Needed once: a support for a 310 g battery, 138 mm long, 44 wide and 25 thick, that lies crosswise through the body of a model aircraft and must slide in and out sideways. The support spans two upright side frames with inner faces 50 mm and outer faces 56 mm apart, each with a seat 3 mm deep and 18.2 mm long, centred under the battery's width. Self-adhesive hook-and-loop tape, 30 mm wide and 56 long, will hold the battery down together with a 16 mm strap passed round both, against 3.5 g in flight and in dry air.

The tape decides this piece: it wants an unbroken face under its 30 mm width from frame to frame. I therefore make a plain plate without windows, routed from 3 mm plywood, 34 mm wide and 56 mm across the tabs.

Its tabs are 18 mm long, with 0.1 mm of glue room at each end. They lie in the frames' seats with the top face flush, so nothing catches the battery as it slides across, once it is lifted off the hooks.

At 34 mm the plate is narrower than the 44 mm battery. The strap runs inward under the battery's edges to the plate and pulls the battery down onto the tape.

At 3.5 g the battery weighs 10.6 N. Spread over the 50 mm span, that gives 66 N mm on a section of 51 mm³, or 1.3 MPa. Thickness is no concern.

The part in CadQuery (millimetres):

```python
"""Battery tray."""

import cadquery as cq

PLY = 3
RELIEF = 1.1  # radius cut into inside corners, so that square edges seat behind a 2 mm cutter
OPEN = 4  # how far an open cut runs out past the edge
BODY_HALF = 28
TRAY_HALF = 17
TAB_HALF = 9

# Room beside the tabs, open at the corners of the plate
notch_x = TRAY_HALF + OPEN - TAB_HALF
notch_y = PLY + OPEN

# A relief in each inside corner
relief_x = TAB_HALF + RELIEF * 0.6
relief_y = BODY_HALF - PLY + RELIEF * 0.6

plate = (
    cq.Workplane("XY")
    .rect(2 * TRAY_HALF, 2 * BODY_HALF)
    .extrude(PLY)
    .faces(">Z")
    .workplane(origin=(0, 0, PLY))
    .rarray(2 * TAB_HALF + notch_x, 2 * (BODY_HALF - PLY) + notch_y, 2, 2)
    .rect(notch_x, notch_y)
    .cutThruAll()
    .faces(">Z")
    .workplane(origin=(0, 0, PLY))
    .rarray(2 * relief_x, 2 * relief_y, 2, 2)
    .circle(RELIEF)
    .cutThruAll()
)

result = plate
```
